Two jaws grip a parcel under a drone. They sit on parallel shafts and must open together, equally and in opposite directions. One servo moves the first shaft, and the second must follow it.

- Shafts: 8 mm in diameter, 40 mm apart, turning 45° each.
- Each shaft has a 3 mm cross hole, 18 mm from the side of the central hub. With the jaws shut, both holes stand upright.
- A base plate lies 25 mm below the shafts' axes.
- Along the shaft there is room from the hub's side to 29 mm beyond it.
- Worst torque: 5.2 N m, when the parcel surges fore and aft.
- Both shafts should take the same part, so that nobody can mix them up.
- Outdoors, dry running, slow and seldom.
- 200 a year.

Two equal gears turn the shafts equally and in opposite directions. A 40 mm spacing and a ratio of one give a pitch diameter of 40 mm: 20 teeth of module 2. The tips reach 22 mm from the axis and clear the plate by 3 mm.

At 5.2 N m the tooth force is 260 N. Over a face of 12 mm, 260 / (12 × 2 × 0.32) = 34 MPa at the root, so 7075-T6 is ample and lighter than steel for a gear that moves a few times a day. It is turned and then hobbed, with the teeth thinned by 0.2 mm for free running without grease.

A hub, 16 mm across and 8 mm long, takes the 3 mm cross pin. The pin's hole lies a quarter of a pitch, 4.5°, off a tooth. With both pins upright, the teeth of one gear then meet the gaps of the other, and a single part serves both shafts. The bore is 8.04 mm for a close fit.

The model, in CadQuery:

```python
"""Jaw gear. The shaft's axis is z; z = 0 is the toothed face, 2 mm from the central hub's side, and z points away from that hub."""

import math
import cadquery as cq

CROSS_PIN = 3
PINNED_BORE = 8.04
GEAR_HUB = (16, 8)
BACKLASH = 0.1
JAW_MODULE, JAW_TEETH, JAW_GEAR_W = 2, 20, 12


def gear_outline(teeth, module):
    """Involute teeth of 20 degrees, with a tooth on +x."""
    pitch = module * teeth / 2
    base, root, tip = pitch * math.cos(math.radians(20)), pitch - 1.25 * module, pitch + module

    def involute(r):
        angle = math.acos(min(base / r, 1))
        return math.tan(angle) - angle

    def flank(r, tooth, side):
        half = (math.pi / 2 - BACKLASH) / teeth + involute(pitch) - involute(r)
        angle = 2 * math.pi * tooth / teeth + side * half
        return r * math.cos(angle), r * math.sin(angle)

    start = max(base, root)
    middle = (start + tip) / 2
    outline = cq.Workplane("XY").moveTo(*flank(root, 0, -1))
    for k in range(teeth):
        if k > 0:
            outline = outline.lineTo(*flank(root, k, -1))
        outline = (
            outline.lineTo(*flank(start, k, -1))
            .threePointArc(flank(middle, k, -1), flank(tip, k, -1))
            .lineTo(*flank(tip, k, 1))
            .threePointArc(flank(middle, k, 1), flank(start, k, 1))
            .lineTo(*flank(root, k, 1))
        )
    return outline.close()


teeth = JAW_TEETH
width = JAW_GEAR_W
module = JAW_MODULE
hub_diameter, hub_length = GEAR_HUB

hub = cq.Workplane("XY", origin=(0, 0, width)).circle(hub_diameter / 2).extrude(hub_length)

cross_pin = (
    cq.Workplane("YZ", origin=(0, 0, width + hub_length / 2))
    .circle(CROSS_PIN / 2)
    .extrude(hub_diameter, both=True)
    .rotate((0, 0, 0), (0, 0, 1), 90 / teeth)  # a quarter pitch off a tooth, so that two like gears mesh
)

result = (
    gear_outline(teeth, module)
    .extrude(width)
    .union(hub)
    .faces(">Z")
    .workplane(origin=(0, 0, 0))
    .hole(PINNED_BORE)
    .cut(cross_pin)
)
```
